A toy robot's crank is a stack of sheet layers on a gear motor's plastic shaft. This layer takes the torque from the shaft and passes it to the layers outside it.

From the shaft's centre: the shaft is 5.4 mm in diameter with flats 3.6 mm apart, facing the crank pin, and it ends 2.4 mm beyond your inner face. Two keys of 5 × 2.5 mm section pass through you, 8 mm to each side of the shaft, square to the pin's direction, with the 5 mm side pointing toward the pin. Their heads bear on your inner face. The crank pin is 9.5 mm out, and a collar 5 mm in diameter must pass through your plane to reach it. The robot's body leaves a turning radius of 14.5 mm.

Stall torque is 0.04 N m. Everything is pressed on by hand. Number needed: 40,000 a year.

Torque enters through the flats and leaves through the keys. I use 2.5 mm plywood, laser-cut, with a shaft hole 0.08 mm under size so it presses on without rattle.

The flats bear on about 2.1 mm of length behind the shaft's end chamfer. At stall that gives roughly 7 MPa at the edges of the hole, the most heavily worked wood in this piece. Each key takes only 40/(2 × 8) = 2.5 N.

The outline starts as a 26.5 mm disc, inside the 14.5 mm turning radius. On the pin's side a full disc would block the collar, whose near edge is 7 mm from the centre, so I cut flats at 6.5 mm. The opposite side gets the same flat, so the plate fits either way round.

That leaves about 4 mm of wood between the shaft hole and each key slot, and nearly as much outside the slots.

The model, in build123d:

```python
"""Crank hub plate."""

from build123d import *

PLY = 2.5  # set to the measured thickness of each batch, so that the slots keep their grip
GRIP = 0.08  # a slot is this much narrower than the sheet that is pressed into it
BITE = 0.2  # its sides are this much shorter than the tab, whose corners crush into the bowed ends and hold on thin sheet too
SLOT_BOW = 0.5
SMALL_TAB = 5
SHAFT_D = 5.4
SHAFT_FLATS = 3.6
CRANK_D = 26.5
CRANK_FLATS = 13
KEY_R = 8


def mortise(tab, turned=False):
    """The slot for a tab: tight on the sheet and on the tab's corners, with bowed ends."""
    x, y = (tab - BITE) / 2, (PLY - GRIP) / 2
    with BuildSketch() as slot:
        with BuildLine():
            Line((-x, -y), (x, -y))
            ThreePointArc((x, -y), (x + SLOT_BOW, 0), (x, y))
            Line((x, y), (-x, y))
            ThreePointArc((-x, y), (-x - SLOT_BOW, 0), (-x, -y))
        make_face()
    return slot.sketch.rotate(Axis.Z, 90 if turned else 0)


def two_flats(diameter, flats):
    """A circle with two flats, which face along y."""
    with BuildSketch() as outline:
        Circle(diameter / 2)
        Rectangle(2 * diameter, flats, mode=Mode.INTERSECT)
    return outline.sketch


def shaft_hole():
    """A tight hole for the TT gear motor's shaft, 5.4 with flats 3.6 apart."""
    return two_flats(SHAFT_D - GRIP, SHAFT_FLATS - GRIP).rotate(Axis.Z, 90)


def keyed_disc():
    """The crank's round outline with its two key slots."""
    with BuildSketch() as disc:
        Circle(CRANK_D / 2)
        with GridLocations(0, 2 * KEY_R, 1, 2):
            add(mortise(SMALL_TAB), mode=Mode.SUBTRACT)
    return disc.sketch


with BuildPart() as plate:
    with BuildSketch():
        add(keyed_disc())
        Rectangle(CRANK_FLATS, 2 * CRANK_D, mode=Mode.INTERSECT)  # the flats leave room for the pin's collar
        add(shaft_hole(), mode=Mode.SUBTRACT)
    extrude(amount=PLY / 2, both=True)

result = plate.part
```
